This plate carries a motor beside a bearing block. Datum: the screw axis on the block's front face; depths run forward.

- Block: four M3 on a 15 square; 3 mm dowels 10 above and below. The screw's locknut, 10 across flats, reaches depth 8.
- Motor axis 60 left, adjustable 0.8 outward and 1 inward. The 42 mm motor hangs on a 38 square slide, 5.5 thick, with four M3 heads on a 31 square, 1.7 high. The motor must not touch the plate.
- Slide clamps: two M3, 49 left, 21 apart. Tensioner: M3 cone-point screw, 40.75 left.
- Pulleys start at depth 9, largest radius 8.
- Cover: rim at depth 12, skirt radius 11.95 round both axes, 1.8 deep. Two lugs reach depth 4: one 10 long, 27 left, underneath; one 8 wide at the right end. It slides 1.6 right onto a 2 mm pin (22.5 left, depth 6.5); an M2.5 screw at the right end, depth 8, holds it.

Belt pull 33 N; hung mass 0.5 kg. 300 a year.

The depths stack up to a 12 mm plate. From the back, a pocket 5.3 mm deep takes the slide, which stands 0.2 mm proud and keeps the motor off the plate. From the front, the belt pocket's floor is at 8.3 mm, 0.7 mm behind the pulleys. The 3 mm web between them is what the clamp screws grip.

The slide's pocket is 1.8 mm longer than the slide, for its travel, and only 0.1 mm wider, so the slide is guided. Holes for the shaft, clamps and motor screw heads are slots of the same travel.

The plate is 41 mm high at the motor and 28 mm at the block, with 45° slopes between. The M3 heads sink to seats at 3.5 mm depth. A 13 mm hole clears the locknut, and deeper pockets take the cover's lugs.

It is milled from 6061-T6, belt side first, then the slide's pocket and dowel holes from one zero. It is black anodised.

The model, in CadQuery:

```python
"""Belt plate, from the brief's datum: x to the right, y up, z forward."""

import math

import cadquery as cq

CENTRES = 60  # motor shaft to lead screw
LEAD_IN, POCKET_CORNER = 0.4, 2.6
CLEAR = {2: 2.4, 2.5: 2.9, 3: 3.4, 6: 6.6}
DRIVE_SQUARE = 15
DOWEL_R = 10
DOWEL_PRESS_D = 2.98
DOWEL_DRILL_D, REAM_ROOM = 2.8, 1
PLATE_T, PLATE_HEAD, PLATE_ARM, PLATE_CORNER = 12, 41, 28, 1
SLOPE_X = -34  # foot of the 45 degree slopes
SLOPE_FILLET = 5.5  # left there by the cutter
BELT_POCKET_R, BELT_FLOOR = 12, 8.3
LOCKNUT_WAY_D, SHAFT_WAY_D = 13, 9
DRIVE_SEAT, DRIVE_CBORE_D = 3.5, 6
DOWEL_PRESS_DEPTH = 5
SLIDE_W = 38
SLIDE_CORNER = 3.5
SLIDE_SINK, SLIDE_PLAY, TIGHTEN, SLACKEN = 5.3, 0.1, 0.8, 1
JACK_TIP_R = 0.25
JACK_X = SLIDE_W / 2 + JACK_TIP_R
HEAD_WAY_D, HEAD_WAY_DEPTH = 6.2, 7.3
CLAMP_X, CLAMP_PITCH = 11, 21
LUG_X = -27
LUG_L = 10
PIN_L = 10
PIN_PRESS_D = 1.98
HOOK_X = LUG_X + LUG_L / 2 - 0.5
HOOK_Z = 6.5
HOOK_TRAVEL = 1.6
LUG_SCREW_Z = 8
LUG_POCKET_W, LUG_POCKET_L, END_POCKET_W = 5.5, 16, 15
MOTOR_W = 42
MOTOR_SQUARE = 31
DRIVE_HOLES = [(x * DRIVE_SQUARE / 2, y * DRIVE_SQUARE / 2) for x in (-1, 1) for y in (-1, 1)]
DOWEL_HOLES = [(0, -DOWEL_R), (0, DOWEL_R)]
MOTOR_HOLES = [(x * MOTOR_SQUARE / 2, y * MOTOR_SQUARE / 2) for x, y in ((-1, -1), (1, 1), (-1, 1), (1, -1))]
CLAMP_HOLES = [(CLAMP_X, y * CLAMP_PITCH / 2) for y in (-1, 1)]


def plate_blank():
    left, right, head, arm = -CENTRES - MOTOR_W / 2, PLATE_ARM / 2, PLATE_HEAD / 2, PLATE_ARM / 2
    upper = [(right, arm), (SLOPE_X, arm), (SLOPE_X - head + arm, head), (left, head)]
    slope_feet = cq.selectors.BoxSelector((SLOPE_X - 0.1, -head, 0), (SLOPE_X + 0.1, head, PLATE_T))
    return (
        cq.Workplane("XY")
        .polyline(upper + [(x, -y) for x, y in reversed(upper)])
        .close()
        .extrude(PLATE_T)
        .edges("|Z and <X")
        .fillet(PLATE_CORNER)
        .edges(slope_feet)
        .fillet(SLOPE_FILLET)
    )


def tension_slots(holes, d, z, height):
    """Slots that let the motor's screws and shaft follow the slide."""
    return (
        cq.Workplane("XY", origin=(-CENTRES + (SLACKEN - TIGHTEN) / 2, 0, z))
        .pushPoints(holes)
        .slot2D(SLACKEN + TIGHTEN + d, d)
        .extrude(height)
    )


def slide_pocket():
    return (
        cq.Workplane("XY")
        .center(-CENTRES + (SLACKEN - TIGHTEN) / 2, 0)
        .rect(SLIDE_W + SLACKEN + TIGHTEN, SLIDE_W + SLIDE_PLAY)
        .extrude(SLIDE_SINK)
        .edges("|Z")
        .fillet(SLIDE_CORNER)
    )


def lug_pockets():
    """Room for the cover's two lugs, and for their way onto the hook."""
    floor = cq.Workplane("XY", origin=(0, 0, DRIVE_SEAT))
    depth = BELT_FLOOR - DRIVE_SEAT
    half = END_POCKET_W / 2
    arc_x = math.sqrt(BELT_POCKET_R**2 - half**2)
    end_pocket = (
        floor.moveTo(-1, -half)
        .lineTo(arc_x, -half)
        .threePointArc((BELT_POCKET_R, 0), (arc_x, half))
        .lineTo(-1, half)
        .close()
        .extrude(depth)
        .edges("|Z")
        .fillet(POCKET_CORNER)
    )
    side_pocket = (
        cq.Workplane("XY", origin=(0, 0, DRIVE_SEAT))
        .center(LUG_X - HOOK_TRAVEL / 2, LUG_POCKET_W / 2 - BELT_POCKET_R)
        .slot2D(LUG_POCKET_L, LUG_POCKET_W)
        .extrude(depth)
    )
    return end_pocket.union(side_pocket)


def belt_pocket():
    """The oval round both pulleys, drawn out at the motor's end."""
    length = CENTRES + HOOK_TRAVEL
    return (
        cq.Workplane("XY", origin=(-length / 2, 0, BELT_FLOOR))
        .slot2D(length + 2 * BELT_POCKET_R, 2 * BELT_POCKET_R)
        .extrude(PLATE_T)
    )


plate = (
    plate_blank()
    .cut(slide_pocket())
    .cut(tension_slots(MOTOR_HOLES, HEAD_WAY_D, 0, HEAD_WAY_DEPTH))
    .cut(lug_pockets())
    .cut(belt_pocket())
    .cut(tension_slots(CLAMP_HOLES, HEAD_WAY_D, BELT_FLOOR, PLATE_T))
    .cut(tension_slots(CLAMP_HOLES, CLEAR[3], 0, PLATE_T))
    .cut(tension_slots([(0, 0)], SHAFT_WAY_D, 0, PLATE_T))
)

# from the front
plate = (
    plate.faces(">Z")
    .workplane(origin=(0, 0, 0))
    .pushPoints([(0, 0)])
    .hole(LOCKNUT_WAY_D)
    .pushPoints(DRIVE_HOLES)
    .cboreHole(CLEAR[3], DRIVE_CBORE_D, PLATE_T - DRIVE_SEAT)
    .pushPoints([(JACK_X - CENTRES, 0)])
    .hole(3)
)

# dowels, from the underside
plate = (
    plate.faces("<Z")
    .workplane(origin=(0, 0, 0))
    .pushPoints(DOWEL_HOLES)
    .cskHole(DOWEL_PRESS_D, DOWEL_PRESS_D + 2 * LEAD_IN, 90, DOWEL_PRESS_DEPTH)
    .pushPoints(DOWEL_HOLES)
    .hole(DOWEL_DRILL_D, DOWEL_PRESS_DEPTH + REAM_ROOM)
)

# the hook's pin
plate = plate.copyWorkplane(
    cq.Workplane("XZ", origin=(HOOK_X, -PLATE_ARM / 2, HOOK_Z))
).cskHole(PIN_PRESS_D, PIN_PRESS_D + LEAD_IN, 90, PIN_L + REAM_ROOM)

# the lug's ISO 10642 screw
plate = plate.copyWorkplane(
    cq.Workplane("YZ", origin=(PLATE_ARM / 2, 0, LUG_SCREW_Z))
).cskHole(CLEAR[2.5], 2.24 * 2.5, 90, PLATE_ARM / 2 - BELT_POCKET_R + LEAD_IN)

result = plate
```
